The rear end of a small motor housing hangs on a cross pin and lets the motor's lead out. Positions run rearward from its joint face with the motor tube.

What it meets:
- the tube: 14 mm across, with an M12 × 0.5 male thread that reaches in to 4.4 mm
- the motor, flush with the tube's end; its solder tags, a capacitor and two 1.4 mm wires need the space up to 6.4 mm, including an insulating film on the roof
- the pin: 2.96 mm, square across the axis at 8.6 mm; the housing rocks on it by just over 2 degrees
- washers beside the housing, which leave 14.2 mm along the pin
- a rubber lead boot with a shank 3.56 mm across and 4.5 mm long, and a 4.6 mm foot

The pin carries 650 N at worst, either way along the axis. The wires must never touch it. Allow 5 mm behind the pin's axis. Yearly need: 1,000.

Pin and wires both want the middle of a 14 mm part, so the cap is hollow only as far as the wiring needs, 6.4 mm. Above that it is solid for 5.5 mm. The pin runs through the solid part in a 3 mm reamed hole, and the lead has a hole of its own beside it.

That second hole is 3.6 mm and lies 4 mm off the axis. It leaves 0.7 mm of metal to the pin's hole and 1.2 mm to the outside, and still gives the boot's foot a full seat. The solid part is deep enough for the whole 4.5 mm shank to be bonded.

The cap ends 3.3 mm behind the pin's axis, with 1.8 mm of metal over the hole.

It is turned from 6061 with the M12 × 0.5 thread, then cross-drilled and reamed in a jig so that the pin sits square to the axis.

The part in CadQuery (millimetres):

```python
"""Tail cap. Stands on the seam with the sleeve. The tail pin and the lead each have a hole of their own through its solid top."""

import cadquery as cq

TAIL_HOLE = 3
SMALL_EDGE = 0.2
HOUSING_D = 14
CAP_ABOVE_PIN = 3.3
CAP_LENGTH, SLEEVE_LENGTH, NOSE_LENGTH = 11.9, 16.8, 14.8
CAP_EDGE = 0.4
NOSE_FLOOR = 1
JOINT_D = 12
BULKHEAD = 1.2
WIRE_ROOM = 2  # over the brush cap; above it the cap is solid, so the tail pin meets no wire
THRUST_W = 4
DISC_FITTED = 0.7  # fitted height of each of the two disc springs ahead of the motor
COLLAR_T = 0.8
MOTOR_LENGTH = 15
GEARHEAD_LENGTH = 8.6
BOOT_OFFSET = 4
BOOT_HOLE = 3.6
COLLAR_Z = NOSE_FLOOR + DISC_FITTED + THRUST_W
THRUST_Z = COLLAR_Z + COLLAR_T
BULKHEAD_Z = THRUST_Z + THRUST_W + DISC_FITTED
GEARHEAD_Z = BULKHEAD_Z + BULKHEAD
MOTOR_Z = GEARHEAD_Z + GEARHEAD_LENGTH
ROOF_Z = MOTOR_Z + MOTOR_LENGTH + WIRE_ROOM
CAP_Z = NOSE_LENGTH + SLEEVE_LENGTH
PIN_Z = CAP_Z + CAP_LENGTH - CAP_ABOVE_PIN

cap = (
    cq.Workplane("XY")
    .circle(HOUSING_D / 2)
    .extrude(CAP_LENGTH)
    .faces(">Z")
    .edges()
    .chamfer(CAP_EDGE)
    .cut(cq.Workplane("XY").circle(JOINT_D / 2).extrude(ROOF_Z - CAP_Z))
    .faces(">Z")
    .workplane(origin=(0, 0, CAP_LENGTH))
    .pushPoints([(0, BOOT_OFFSET)])
    .cskHole(BOOT_HOLE, BOOT_HOLE + 2 * SMALL_EDGE, 90)
)
tail_hole = (
    cq.Workplane("YZ")
    .center(0, PIN_Z - CAP_Z)
    .circle(TAIL_HOLE / 2)
    .extrude(HOUSING_D, both=True)
)

result = cap.cut(tail_hole)
```
